The rotor core of a servo motor carries sixteen magnets in two rows of eight and takes their torque to the shaft. Design the sheet it is stacked from. Each row is 73 mm long, and 5,000 cores a year are needed.

The magnets have an inner radius of 45.5 and span 42.6° each. They are bonded on and later banded, but must be placed exactly while the glue sets. The second row stands 7.5° round from the first, to smooth the torque. I want a single sheet for both rows.

The shaft's seat is 54 in diameter, with a keyway 10 wide and 4 deep along its top. Peak torque is 119 N m and top speed 3000 rpm. The magnets turn with the core, so its flux hardly changes. The rotor runs warm, at over 100 °C.

A steady flux makes hardly any eddy current, so cheap 1 mm DC01 does here, with a phosphate coat between sheets. One stroke of a compound die gives bore, tab and outline.

The outside is 91, to suit the magnets. Eight ribs, 1.6 wide and 1 high, stand in the 1.9 mm gaps between them and place them while the glue sets.

The trick is where the ribs stand. They are turned 3.75° from the places that would be symmetrical about the keyway. Flip the sheet and they move to the other side, 7.5° on. So 73 sheets one way and 73 the other make both rows from one die.

The bore is 53.94, which gives 0.06 mm of press on the seat. A tab 9.9 wide runs in the keyway and fixes the angle. If the press fit gave nothing, each tab would carry 119 / 0.027 / 146 = 30 N.

The part in CadQuery (millimetres):

```python
"""Rotor lamination. Its tab runs in the shaft's keyway; the ribs between the magnets stand half the skew aside, so that a flipped stack gives the second row."""

import cadquery as cq

POLES, SKEW, CORE_D, ROTOR_SHEET, CORE_FIT = 8, 7.5, 91, 1, 0.06
POLE_RIB_W = 1.6
POLE_RIB_H = 1
CORE_SEAT = 54
CORE_KEY_W = 10
CORE_KEY_DEPTH = 4

ring = (
    cq.Workplane("XY")
    .circle(CORE_D / 2)
    .circle((CORE_SEAT - CORE_FIT) / 2)
    .extrude(ROTOR_SHEET)
)

ribs = (
    cq.Workplane("XY")
    .polarArray(CORE_D / 2, (360 / POLES + SKEW) / 2, 360, POLES)
    .rect(2 * POLE_RIB_H, POLE_RIB_W)
    .extrude(ROTOR_SHEET)
)

tab = (
    cq.Workplane("XY")
    .center(0, CORE_SEAT / 2)
    .rect(CORE_KEY_W - 0.1, 2 * (CORE_KEY_DEPTH - 0.5))
    .extrude(ROTOR_SHEET)
    .edges("|Z")
    .fillet(0.5)
)

result = ring.union(ribs).union(tab)
```
